- Connects a powered hip joint at the wearer's side to a beam behind the pelvis, and slides there to set hip width.
- Datum: middle of the hip axis in plan; x outward, y backward; z from the arm's own mid-height.
- Hip joint: flat face at x = 212, with M6 threads at y = ±15, z = ±14 and two 5 mm dowels at y = ±21, z = 0.
- Beam: channel 56.4 mm high and 11 mm deep, floor at y = 177, ending at x = 148. A plate clamps the arm from behind, so the arm must stand 0.5 to 1.5 mm proud.
- Travel: 17 mm inward and 53 mm outward from this position. The other side's arm shares the channel and may come equally close to x = 0.
- Travel stop: an M4 screw at x = 29 in the rear face, running in the plate's slot.
- Load: 123 Nm from the joint plus 245 N of hanging leg and joint.
- 200 a year, with the same part on both sides.

A plain L from 56 × 12 mm flat bar fits the channel and stands 1 mm proud of it. Milling the L from plate would turn most of the plate into chips, and a weld would soften the corner.

The bend has an inside radius of 45 mm. Its outer fibre stretches 12 / (90 + 12) = 12 %, too much for 6061 in T6. I bend it in T4 and age it to T6 afterwards; then the corners are rounded and the holes drilled, so they are not moved by the bend.

Behind the pelvis the load twists the bar: 123 + 245 × 0.183 = 168 Nm, which gives about 72 MPa of shear.

The straight run begins at x = 22, so 5 mm remains to the middle at the narrowest setting. The bend then stays 2 mm outside the beam. At the widest, 73 mm is still in the channel. The arm is symmetrical about mid-height and fits the other side turned over.

The part in build123d (millimetres):

```python
"""Hip arm."""

from collections import namedtuple
from math import radians, tan
from build123d import *

HIP_X = 190
LEAD_IN = 0.5
PILOT_PLAY = 0.04
DOWEL_D = 5
NECK_W = 56
TONGUE_TOP = 22
TONGUE_BOLT_X = 15
BEAM_Y = 165
BEAM_FLOOR = 12
HIP_ARM_H, HIP_ARM_T, HIP_ARM_R, HIP_ARM_END, BOLT_ROW, TONGUE_DOWEL = 56, 12, 45, 22, 14, 21
WIDTH_STOP = 29
ARM_REAR = BEAM_Y + BEAM_FLOOR + HIP_ARM_T
PITCH = {3: 0.5, 4: 0.7, 5: 0.8, 6: 1, 8: 1.25}
CLEAR = {3: 3.4, 4: 4.5, 5: 5.5, 6: 6.6}
DRILL_POINT = 140
UP = (0, 0, 1)
PLUS_X = (1, 0, 0)
PLUS_Y = (0, 1, 0)
Holes = namedtuple("Holes", "kind d at depth up blind step sink", defaults=(UP, False, None, 0))


def grid_of(x, y, z, about=(0, 0)):
    return [(about[0] + i * x, about[1] + j * y, z) for i in (-1, 1) for j in (-1, 1)]


HIP_ARM_HOLES = [Holes("drill", CLEAR[6], [(HIP_X + TONGUE_TOP + HIP_ARM_T, y, z) for y, z, _ in grid_of(TONGUE_BOLT_X, BOLT_ROW, 0)], HIP_ARM_T, PLUS_X),
                 Holes("ream", DOWEL_D + PILOT_PLAY, [(HIP_X + TONGUE_TOP + HIP_ARM_T, y, 0) for y in (-TONGUE_DOWEL, TONGUE_DOWEL)], HIP_ARM_T, PLUS_X, sink=DOWEL_D + 1),
                 Holes("tap", 4, [(WIDTH_STOP, ARM_REAR, 0)], HIP_ARM_T, PLUS_Y)]


def pilot_of(h):
    """Diameter and full depth of the drilled hole under a tapped, reamed or plain one."""
    if h.kind == "tap":
        return h.d - PITCH[h.d], h.depth + 2 * PITCH[h.d]
    return (round(h.d - 0.2, 1), h.depth + 0.8) if h.kind == "ream" else (h.d, h.depth)


def half_section(points):
    with BuildSketch(Plane.XZ) as section:
        with BuildLine():
            Polyline(*points, close=True)
        make_face()
    return section.sketch


def cut_holes(holes):
    for h in holes:
        r, (step_d, top) = h.d / 2, h.step or (0, 0)
        mouth = h.sink / 2 or r + {"bore": LEAD_IN, "ream": 0.3}.get(h.kind, 0)
        points = [(0, 0), *([(step_d / 2, 0), (step_d / 2, -top)] if h.step else []), (mouth, -top), *([(r, r - mouth - top)] if mouth > r else []), (r, -h.depth)]
        if h.blind and h.kind != "bore":
            d, depth = pilot_of(h)
            points += [(d / 2, -h.depth), (d / 2, -depth)] * (h.kind != "drill") + [(0, -depth - d / 2 / tan(radians(DRILL_POINT / 2)))]
        else:
            points += [(0, -h.depth)]
        tool = Solid.revolve(half_section(points).face(), 360, Axis.Z)
        with Locations(*[Plane(p, z_dir=h.up) for p in h.at]):
            add(tool, mode=Mode.SUBTRACT)


def both(width, about=0):
    return about - width / 2, about + width / 2


Band = namedtuple("Band", "start heading legs t width corner", defaults=(0,))


def band_stations(band):
    """The frame (x along the strip, y to its inside) at the start and after each leg."""
    frames = [Pos(*band.start) * Rot(0, 0, band.heading)]
    for leg in band.legs:
        frames.append(frames[-1] * (Pos(0, leg[0]) * Rot(0, 0, leg[1]) * Pos(0, -leg[0]) if isinstance(leg, tuple) else Pos(leg, 0)))
    return frames


def band_section(band):
    frames = band_stations(band)
    with BuildSketch() as section:
        with BuildLine():
            for depth in (0, -band.t):
                for leg, a, b in zip(band.legs, frames, frames[1:]):
                    ends = [(f * Pos(0, depth)).position for f in (a, b)]
                    TangentArc(*ends, tangent=a.x_axis.direction) if isinstance(leg, tuple) else Line(*ends)
            for f in (frames[0], frames[-1]):
                Line(f.position, (f * Pos(0, -band.t)).position)
        make_face()
    return section.sketch


HIP_ARM = Band((HIP_X + TONGUE_TOP, -NECK_W / 2), 90, [BEAM_Y + BEAM_FLOOR + NECK_W / 2 - HIP_ARM_R, (HIP_ARM_R, 90), HIP_X + TONGUE_TOP - HIP_ARM_R - HIP_ARM_END], HIP_ARM_T, HIP_ARM_H, 8)
band = HIP_ARM
holes = HIP_ARM_HOLES
border = 0
open_start = False

frames = band_stations(band)
with BuildPart() as strip:
    extrude(band_section(band), band.width / 2, both=True)
    if band.corner:
        tips = [(f * Pos(0, -band.t / 2, z)).position for f in (frames[0], frames[-1])[open_start:] for z in both(band.width)]
        fillet([min(strip.edges(), key=lambda e: (e.center() - p).length) for p in tips], band.corner)
    if border:
        first = -1 if open_start else border
        legs = [band.legs[0] - first, *[(leg[0] - 0.2, leg[1]) if isinstance(leg, tuple) else leg for leg in band.legs[1:-1]], band.legs[-1] - border]
        window = band._replace(start=tuple((frames[0] * Pos(first, 0.2)).position), legs=legs, t=band.t + 0.4)
        extrude(band_section(window), band.width / 2 - border, both=True, mode=Mode.SUBTRACT)
    cut_holes(holes)

result = strip.part
```
